- Holds an air cylinder that pushes a sliding clamp away from a tube cutter, about a thousand times an hour.
- Datum: the cylinder's axis, horizontal.
- The cylinder is 75.5 mm square and 59 long. Four M6 screws on a 56.5 square pass through it from the front and come out 7 mm behind its rear face.
- The bed is a steel plate, 20 thick, with its face 39 mm below the axis.
- A turning part passes overhead, 64 mm above the axis. Nothing may reach it.
- Push: up to 1,870 N along the axis, away from the bracket.
- Number: 120 a year.

The cylinder's reaction pushes the bracket back 39 mm above the bed, a moment of 1,870 x 0.039 = 73 N m. A plain upright block takes this without welds or ribs.

It is S235, milled all over to 20 x 110 x 78. Two M8 screws run down through its full height into the bed, 45 mm to each side and so clear of the cylinder's own screws. They sit in the middle of the 20 mm thickness, 10 mm from the edge about which the block would tip. Each therefore sees 73/0.010/2 = 3.7 kN, well under the 15 kN or so to which an M8 is tightened.

Four M6 threads go right through on the 56.5 square, so the cylinder's screws get their 7 mm. The top is 39 mm above the axis, and the 8 mm screw heads end at 47, clear of the turning part at 64.

The part in FreeCAD (millimetres):

```python
"""Pull bracket. Its origin is on the cylinder's axis."""

import FreeCAD as App
import Part
from FreeCAD import Vector


def both(size, middle=0):
    return middle - size / 2, middle + size / 2


def corners(u, v):
    return [(u[0], v[0]), (u[1], v[0]), (u[1], v[1]), (u[0], v[1])]


RIGHT = Vector(1, 0, 0)
UP = Vector(0, 0, 1)
LINE_Z = 902
CLEAR = {3: 3.4, 4: 4.5, 5: 5.5, 6: 6.6, 8: 9, 10: 11}  # ISO 273
TABLE_Z = 730
TABLE = TABLE_Z - LINE_Z  # the table's face, from the tube line
CUTTER_T = 20
BED = TABLE + CUTTER_T
COMPACT_SCREWS = corners(both(56.5), both(56.5))
PULL_Z = -113
PULL_BRACKET = (20, 110, 78)
PULL_BRACKET_SCREW_Y = (-45, 45)


def holes(points, way, d, depth):
    """Drilled, reamed or tapped holes; a thread is drawn at its major diameter."""
    return [Part.makeCylinder(d / 2, depth, point, way) for point in points]


thickness, width, height = PULL_BRACKET
bracket = Part.makeBox(thickness, width, height, Vector(0, -width / 2, BED - PULL_Z))
tools = holes([Vector(0, y, z) for y, z in COMPACT_SCREWS], RIGHT, 6, thickness)
tools += holes([Vector(thickness / 2, y, BED - PULL_Z) for y in PULL_BRACKET_SCREW_Y], UP, CLEAR[8], height)

result = bracket.cut(tools)
Part.show(result)
```
